- Cross wall at the back of a drone's glued centre box; it steadies the two tubes that carry the motor. Datum: centreline, z up; the wall's front face is at y = 343.
- Floor: top at z = -22, 3 thick, glued.
- Side ribs: inner faces at x = ±97, 3 thick, glued. The wing surface there lies at z = -11 and 15.
- Motor tubes: 8 in diameter, at x = ±23.5, z = 18, running fore and aft. Their other support is 119 ahead.
- The motor's mount passes over the wall at z = 26.5, and behind it is glued to the wall's rear face, at y = 346.
- A cable plug, 20 × 7 in section, must pass between the tubes.
- Two screw blocks for the belly are glued to the front, each with a 5 mm square key at (±58, -17).
- Load: 0.2 kg of motor, 85 behind the wall, at 5 g.
- Damp air, -20 to 40 C. 200 a year.

At 5 g the motor weighs 9.8 N, and its overhang makes that 9.8 × (119 + 85) / 119 = 17 N at this wall, or about 8 N per tube. On 3 mm plywood that bears at under 0.4 MPa, so position matters more than strength. Laser-cut plywood gives position cheaply and glues well; varnish keeps the damp out.

Tabs 14 mm wide drop into the floor and the ribs, so the box squares itself while the glue sets. The tube holes are 8.2 mm. Between them a window of 28 × 17 mm passes the plug and leaves 5.4 mm of wood beside each hole.

The top stops at z = 26, under the motor's mount, and steps down towards the wing surface at the sides. Square holes of 5.3 mm take the screw blocks' keys. Two slots of 44 × 16 mm save weight low down, away from the tubes.

CAD program (build123d, mm):

```python
"""Rear bulkhead, drawn flat: x across, y for the drone's height z, and the thickness from the rear face at 0 to the front face at 3.

The wing's functions keep the drone's own axes: x across, y aft, z up.
"""

import math
from build123d import *

PLY = 3
PLAY, PRINT_PLAY = 0.2, 0.3  # of glued slots and seats: cut, and printed
ROOT_X = 100  # joint between centre section and wing
TIP_X = 759  # joint between wing and winglet
LE_ROOT, LE_SWEEP = 27, 30
HINGE_X, HINGE_Y, HINGE_Z, HINGE_SWEEP = 172, 447, 8, 19  # inner end of the elevon's hinge
HINGE_T = 12
ELEVON_CHORD, TE_T = 54, 2
TOP_SLOPE = 5  # of the flat rear of the reflexed section
FLAT = 40  # the section is flat from this far ahead of the hinge
DROOP = 6  # of the tip's leading edge: the washout
NOSE_POLE = {1: (19, 11), -1: (-16, -8)}  # upper and lower skin, at root and tip: fullness of the nose
CREST_POLE = {1: (54, 23), -1: (-23, -11)}  # and of the crest
CREST_AT, SHOULDER_AT = 0.22, 0.62  # along the curved part of the chord
BOOM_D = 8
BOOM_X = 23.5
BOOM_Z = 18
POD_HALF = 216
BELLY_Z = -27
BULKHEAD_Y = (60, 224, 343)
BULKHEAD_TOP = ((38, 86), (38, 80), (26, 56))  # height and half width
FLOOR_Z = -22
FLOOR_X = 86
TENON_W, RIB_TENON_Z, FLOOR_TENON_X = 14, 2, 40
BLOCK = 12
KEY = 5
KEY_DOWN = 10
LUG_X = 49
LUG_Z = BULKHEAD_TOP[0][0]
BELLY_SCREWS = [(side * 58, y) for y in (BULKHEAD_Y[0] + PLY + BLOCK / 2, BULKHEAD_Y[2] - BLOCK / 2) for side in (-1, 1)]


def cos(degrees):
    return math.cos(math.radians(degrees))


def tan(degrees):
    return math.tan(math.radians(degrees))


def bezier(poles, t):
    while len(poles) > 1:
        poles = [a * (1 - t) + b * t for a, b in zip(poles, poles[1:])]
    return poles[0]


BOTTOM_RISE = (HINGE_T - TE_T) / ELEVON_CHORD - tan(TOP_SLOPE)


def leading_edge(x):
    return LE_ROOT + (x - ROOT_X) * tan(LE_SWEEP)


def hinge_line(x):
    return HINGE_Y + (x - HINGE_X) * tan(HINGE_SWEEP)


def rear_height(p, skin):
    """Height of the flat rear of the section over the hinge, p behind it."""
    return -p * tan(TOP_SLOPE) if skin > 0 else p * BOTTOM_RISE - HINGE_T


def rear_point(x, p, skin):
    return Vector(x, hinge_line(x) + p / cos(HINGE_SWEEP), HINGE_Z + rear_height(p, skin))


def wing_poles(x, skin, inset=0):
    """Of the section at x, from the nose to where the flat begins; inset lies under the wing's surface."""
    share = (x - ROOT_X) / (TIP_X - ROOT_X)
    nose = Vector(x, leading_edge(x), -DROOP * (x - POD_HALF) / (TIP_X - POD_HALF))
    end = rear_point(x, -FLAT, skin)
    chord = end.Y - nose.Y
    aft, sunk = Vector(0, inset / cos(LE_SWEEP), 0), Vector(0, 0, -skin * inset)
    return [nose + aft, nose + Vector(0, 0, bezier(NOSE_POLE[skin], share)) + aft + sunk, Vector(x, nose.Y + CREST_AT * chord, bezier(CREST_POLE[skin], share)) + sunk,
            rear_point(x, -FLAT - (1 - SHOULDER_AT) * chord * cos(HINGE_SWEEP), skin) + sunk, end + sunk]


def wing_point(x, t, skin, inset=0):
    """t runs from 0 at the leading edge to 1 where the flat begins, and on along the flat."""
    poles = wing_poles(x, skin, inset)
    return bezier(poles, t) if t <= 1 else poles[4] + (poles[4] - poles[3]) * (4 * (t - 1))


def wing_share(x, y):
    low, high = 0, 2
    for _ in range(30):
        mid = (low + high) / 2
        low, high = (mid, high) if wing_point(x, mid, 1).Y < y else (low, mid)
    return low


def wing_height(x, y, skin=1):
    return wing_point(x, wing_share(x, y), skin).Z


INNER_X = ROOT_X - PLY


def bulkhead_sketch(k):
    top, half = BULKHEAD_TOP[k]
    low, high = (wing_height(ROOT_X, BULKHEAD_Y[k] + PLY / 2, skin) for skin in (-1, 1))
    with BuildSketch() as bulkhead:
        Polygon((0, FLOOR_Z), (FLOOR_X, FLOOR_Z), (INNER_X, low), (INNER_X, high - 1), (half, top if k < 2 else high - 1), (half - 6, top), (0, top), align=None)
        with Locations((INNER_X, RIB_TENON_Z)):
            Rectangle(2 * PLY, TENON_W)
        with Locations((FLOOR_TENON_X, FLOOR_Z)):
            Rectangle(TENON_W, 2 * PLY)
        with Locations(*[(LUG_X, LUG_Z - KEY_DOWN)] * (k < 2), *[(BELLY_SCREWS[1][0], BELLY_Z + KEY_DOWN)] * (k != 1)):
            Rectangle(KEY + PRINT_PLAY, KEY + PRINT_PLAY, mode=Mode.SUBTRACT)
        if k:
            with Locations((BOOM_X, BOOM_Z)):
                Circle((BOOM_D + PLAY) / 2, mode=Mode.SUBTRACT)
        mirror(about=Plane.YZ)
    return bulkhead.sketch


with BuildPart() as bulkhead:
    with BuildSketch():
        add(bulkhead_sketch(2))
        with Locations((0, 13.5)):
            RectangleRounded(28, 17, 4, mode=Mode.SUBTRACT)  # for the motor's leads and their plug
        with Locations((-42, -1), (42, -1)):
            SlotOverall(44, 16, mode=Mode.SUBTRACT)  # lightening
    extrude(amount=PLY)

result = bulkhead.part
```
